A telescoping stool leg has a sawn aluminium end at its top, where the inner tube enters. Cover that edge and guide the tube there.

Datum: the leg's top end. The leg is 28 mm outside with a 1.2 mm wall, and has a 5 mm hole in each of two opposite sides, 10 mm down. The piece is held by these and must not reach into the leg's bore. The inner tube is 25.0 mm. At the lowest setting its bend starts 8 mm above the datum. On a third side, a lock pin can come out of a hole whose edge is 17.7 mm below the datum, and a thumb must reach it; the pin stands 6 mm proud of the leg.

Side load is about 65 N with the leg drawn out. It gets wet daily, and is pushed on once, for good. Quantity: 400,000 a year.

PP is tough enough to snap on, slides on anodised tube and is injection moulded in one straight pull.

A lip 2 mm high rests on the leg's end and guides the tube in a 25.4 mm bore, with 0.4 mm of play. At 65 N over 25 × 2 mm the pressure is only 1.3 MPa.

The skirt reaches 17 mm down, just short of the pin's hole. Its bore starts at 27.9 mm under the lip, a light press on the leg, and opens by 0.6° per side so that it leaves the core. Two pips, 4 mm across at the leg's surface, stand 0.6 mm into the side holes, half of the leg's wall. Their 45° flanks let them strip off the core and ride over the leg's edge.

Outside it is 33 mm across, so the pin still stands 3.5 mm beyond it for the thumb. The edges are rounded by 1.2 mm.

The part in OpenSCAD (millimetres):

```openscad
// Collar. Its lip rests on the leg's end at z = 0 and guides the inner tube; two pips keep it on.

$fn = 96;
eps = 0.01;

DRAFT = 1.5;
LEG_D = 28;
GRIP = 0.1;
BORE_DRAFT = 0.6;
COLLAR_D = 33;
COLLAR_H = 19;
COLLAR_LIP = 2;
COLLAR_BORE = 25.4;
COLLAR_EDGE = 1.2;
CATCH_D = 4;
CATCH_H = 0.6;
PIP_DROP = 10;

r = COLLAR_D / 2;
grip = (LEG_D - GRIP) / 2;
skirt = COLLAR_H - COLLAR_LIP;
lip = COLLAR_BORE / 2;

// Full width across the axis, so that only the outer edges are rounded.
module outline() {
    top = r - COLLAR_H * tan(1);
    offset(r = COLLAR_EDGE)
        offset(delta = -COLLAR_EDGE)
            polygon([[-r, -skirt], [r, -skirt], [top, COLLAR_LIP], [-top, COLLAR_LIP]]);
}

// Everything inside the wall and the lip.
module bore() {
    mouth = grip + skirt * tan(BORE_DRAFT);
    polygon([
        [-r - 1, -skirt - eps],
        [mouth, -skirt - eps],
        [mouth, -skirt],
        [grip, 0],
        [lip + COLLAR_LIP * tan(DRAFT), 0],
        [lip, COLLAR_LIP],
        [lip, COLLAR_LIP + eps],
        [-r - 1, COLLAR_LIP + eps]
    ]);
}

module pip() {
    cylinder(h = 2 * CATCH_H, r1 = CATCH_D / 2 + CATCH_H, r2 = CATCH_D / 2 - CATCH_H);
}

module collar() {
    rotate_extrude()
        difference() {
            outline();
            bore();
        }
    for (s = [1, -1])
        translate([0, s * (LEG_D / 2 + CATCH_H), -PIP_DROP])
            rotate([s * 90, 0, 0])
                pip();
}

collar();
```
